Both axes of a camera head, pan and tilt, need a block that holds a worm and its stepper beside a 40-tooth wheel, and also the home switch and two tilt stop pins. From the wheel's centre, with its axis as z, the worm lies along x at y = 26 mm, in a 16 × 5 mm bearing from x = -21.5 and a 19 × 5 mm bearing from x = 20, and the NEMA 14 motor's face (35 mm square, 22 mm pilot, screws 26 mm apart) is at x = 28; at z = 22 the tilt axis offers a 23 mm pilot and four M3 on a 29 mm circle at 45° to x, the pan axis three M4 at (-12, -24), (12, -24) and (-26, 4) with 4 mm dowels at (0, -26) and (-26, -10). The worm thrusts with 315 N, everything must stay inside the column's 92.4 mm bore round the x axis and clear the spigot of the column's cap, which is 82 mm inside and ends at x = -32, and 240 are needed a year. A 4 mm pin in the tilt wheel's hub, at 225° from x in mid-travel, must meet the stop pins 5° beyond 90° either way.

One block with both hole patterns serves both axes, so a single drawing and a single spare cover the head. A 5.5 mm plate lies against the mounting face, and two lugs reach from it to the worm. The pilot bore or the dowels fix the 26 mm between the axes; the screws only clamp.

It is milled from solid aluminium. The tail bearing's seat is smaller than the motor-side one, so both are bored in line from the motor's side, and the worm runs true. If the tail lug took all the thrust, 315 N at 16.5 mm would put about 21 MPa in its 21 × 8.5 mm root.

The motor's recess is 22.5 mm, free all round its pilot, so the motor lines up on its own shaft before it is screwed down. The 92.4 mm bore shapes the outside: a 30° bevel takes the top corner off, and a 4 mm chamfer the one opposite.

The part in CadQuery (millimetres):

```python
"""Worm housing."""

from math import asin, cos, degrees, radians, sin, tan
import cadquery as cq

SIDES = (1, -1)
CLEAR = {3: 3.4, 4: 4.5, 5: 5.5, 6: 6.6, 8: 9, 10: 11, 12: 13.5, 16: 16.5}
DOWEL_D = 4  # ISO 2338
DOWEL_TIGHT = DOWEL_D - 0.01
DOWEL_SLIP = DOWEL_D + 0.02
PRESS = 0.02  # both bearing seats are bored half of this under size
MODULE = 1
WHEEL_TEETH = 40
WORM_PITCH_D = 12
CENTRES = (MODULE * WHEEL_TEETH + WORM_PITCH_D) / 2
MOUNT_Z, MOUNT_T, MOUNT_X, MOUNT_BACK, MOUNT_CORNER, MOUNT_BEVEL = 22, 5.5, (-32, 28), -31, 6, 30
MOUNT_CLIP_Y = 28  # from here the plate's corner is cut back, to clear the spigot of the column's cap
FAR_LUG, FAR_LUG_W, NEAR_LUG = (-24, -15.5), 21, (20, 28)
FAR_BEARING_X = -21.5
STEPPER_W = 35
STEPPER_CLIP = 4
STEPPER_SCREWS = 26
STEPPER_PILOT = 22
PILOT_RECESS = (STEPPER_PILOT + 0.5, 2.3)  # free all round: the motor lines up on its own shaft before it is screwed down
MOUNT_PCD = 29
MOUNT_SCREWS = ((-12, -24), (12, -24), (-26, 4))
HALL_X = 23
MOUNT_BORE = 23
MOUNT_DOWELS = ((0, -26), (-26, -10))
TILT_RANGE, TILT_OVERRUN, DOG_ANGLE, STOP_PIN_R = 90, 5, 225, 18.5  # a pin in the tilt wheel's hub meets two pins in the housing

STOP_PIN_SWING = TILT_RANGE + TILT_OVERRUN + degrees(asin(DOWEL_D / STOP_PIN_R))
STOP_PIN_ANGLES = [radians(DOG_ANGLE + way * STOP_PIN_SWING) for way in SIDES]
STOP_PINS = [(STOP_PIN_R * cos(a), STOP_PIN_R * sin(a)) for a in STOP_PIN_ANGLES]

under, half = MOUNT_Z - MOUNT_T, STEPPER_W / 2
front = CENTRES + half

plate = (
    cq.Workplane("XY", origin=(0, 0, under))
    .polyline([
        (MOUNT_X[0], MOUNT_BACK),
        (MOUNT_X[1], MOUNT_BACK),
        (MOUNT_X[1], front),
        (FAR_LUG[0], front),
        (MOUNT_X[0], MOUNT_CLIP_Y),
    ])
    .close()
    .extrude(MOUNT_T)
    .edges("|Z").edges("<Y")
    .fillet(MOUNT_CORNER)
)
far_lug = (
    cq.Workplane("XY", origin=(FAR_LUG[0], CENTRES, -FAR_LUG_W / 2))
    .box(FAR_LUG[1] - FAR_LUG[0], FAR_LUG_W, FAR_LUG_W / 2 + under, centered=(False, True, False))
)
near_lug = (
    cq.Workplane("YZ", origin=(NEAR_LUG[0], 0, 0))
    .polyline([
        (CENTRES - half, -half),
        (front - STEPPER_CLIP, -half),
        (front, STEPPER_CLIP - half),
        (front, MOUNT_Z),
        (CENTRES - half, MOUNT_Z),
    ])
    .close()
    .extrude(NEAR_LUG[1] - NEAR_LUG[0])
)

# clears the column's bore
bevel_z, bevel_rise = half - STEPPER_CLIP, 10
bevel = (
    cq.Workplane("YZ")
    .polyline([
        (front, bevel_z),
        (front + 10, bevel_z),
        (front + 10, bevel_z + bevel_rise),
        (front - bevel_rise * tan(radians(MOUNT_BEVEL)), bevel_z + bevel_rise),
    ])
    .close()
    .extrude(50, both=True)
)
housing = plate.union(far_lug).union(near_lug).cut(bevel)

near = cq.Workplane("YZ", origin=(NEAR_LUG[1], CENTRES, 0))
far = cq.Workplane("YZ", origin=(FAR_LUG[1], CENTRES, 0))
top = cq.Workplane("XY", origin=(0, 0, MOUNT_Z))

housing = (
    housing.copyWorkplane(near)
    .pushPoints([(0, 0)]).hole(19 - PRESS / 2, NEAR_LUG[1] - NEAR_LUG[0])  # bearing 6800
    .copyWorkplane(near)
    .pushPoints([(0, 0)]).hole(*PILOT_RECESS)
    .copyWorkplane(near)
    .rarray(STEPPER_SCREWS, STEPPER_SCREWS, 2, 2).hole(CLEAR[3], NEAR_LUG[1] - NEAR_LUG[0])
    .copyWorkplane(far)
    .pushPoints([(0, 0)]).hole(16 - PRESS / 2, FAR_LUG[1] - FAR_BEARING_X)  # bearing 688
    .copyWorkplane(far)
    .pushPoints([(0, 0)]).hole(13, FAR_LUG[1] - FAR_LUG[0])
)
housing = (
    housing.copyWorkplane(top)
    .pushPoints([(0, 0)]).hole(MOUNT_BORE, MOUNT_T)
    .copyWorkplane(top)
    .pushPoints(MOUNT_DOWELS).hole(DOWEL_SLIP, MOUNT_T)
    .copyWorkplane(top)
    .pushPoints(STOP_PINS).hole(DOWEL_TIGHT, MOUNT_T)
    .copyWorkplane(top)
    .polarArray(MOUNT_PCD / 2, 45, 360, 4).hole(CLEAR[3], MOUNT_T)
    .copyWorkplane(top)
    .pushPoints(MOUNT_SCREWS).hole(CLEAR[4], MOUNT_T)
    .copyWorkplane(top)
    .pushPoints([(HALL_X, 0)]).hole(3, MOUNT_T)
)

result = housing
```
